Four roller levers on the side walls of a chip conveyor's trough lift it against a machine tool. This part is the pivot of one lever.

- The wall is 5 mm steel. Coolant stands behind it at the pivot's height, so it must not be pierced.
- The lever is a 10 mm plate with a 24 mm bore. Its inner face runs 6 mm from the wall's outside.
- A washer of 35 x 5 mm under an M12 x 20 bolt keeps the lever on. With the bolt tight, the lever must still swing 10 degrees each way.
- The most heavily loaded roller carries an estimated 2.5 kN. With arms of 62 and 58 mm, the setting rod pulls with 2.7 kN at about a right angle to it. The pivot takes both, about 3.7 kN. Roller and rod stand outside the lever, about 15 mm from the middle of its thickness and 26 mm from the wall.
- Surroundings: water-based emulsion with abrasive fines. The pivot is greased.
- 240 are needed a year.

The wall may not be pierced, so the pivot is a boss welded to its outside, with the M12 thread in the boss itself. I turn and tap it from S355 bar in one set-up, which keeps thread, spigot and seat in line. S355 also welds readily to the wall.

A 40 mm collar, 6 mm high, holds the lever at its distance from the wall and leaves the weld room beneath it. The spigot is 23.8 mm across, for 0.2 mm of play in the lever's bore. It stands 10.5 mm above the collar, 0.5 mm more than the lever is thick. The washer therefore seats on the spigot, and the bolt can be tight while the lever swings.

The bolt reaches 15 mm into the 16.5 mm boss and stops short of the wall. Under 3.7 kN the lever presses on the spigot with a mean of 3,700 / (23.8 x 10) = 16 MPa, and with more at the spigot's edge, because roller and rod also tilt the lever with 3.7 x 15 = 56 N m. It then bears on the rims of collar and washer, 37.5 mm apart across the pivot, with 1.5 kN on each, which the tight bolt holds. The wall takes 3.7 x 26 = 96 N m. Round the collar that bends it with 96,000 / (2 x pi x 20) = 764 N mm per mm, or about 180 MPa in 5 mm; mild steel yields at 235. A small chamfer leads the lever on.

The model, in OpenSCAD:

```openscad
// Pivot boss.

$fn = 96;

BOSS_D = 24;
BOSS_COLLAR = 6;
BOSS_PLAY = 0.5;
LEVER_T = 10;
BOLT = 12;

COLLAR_D = 40;
CHAMFER = 0.5;

plate = LEVER_T;

end = BOSS_COLLAR + plate + BOSS_PLAY;
boss_r = (BOSS_D - 0.2) / 2;

module boss() {
    rotate_extrude()
        polygon([
            [BOLT / 2, 0],
            [COLLAR_D / 2, 0],
            [COLLAR_D / 2, BOSS_COLLAR],
            [boss_r, BOSS_COLLAR],
            [boss_r, end - CHAMFER],
            [boss_r - CHAMFER, end],
            [BOLT / 2, end]
        ]);
}

boss();
```
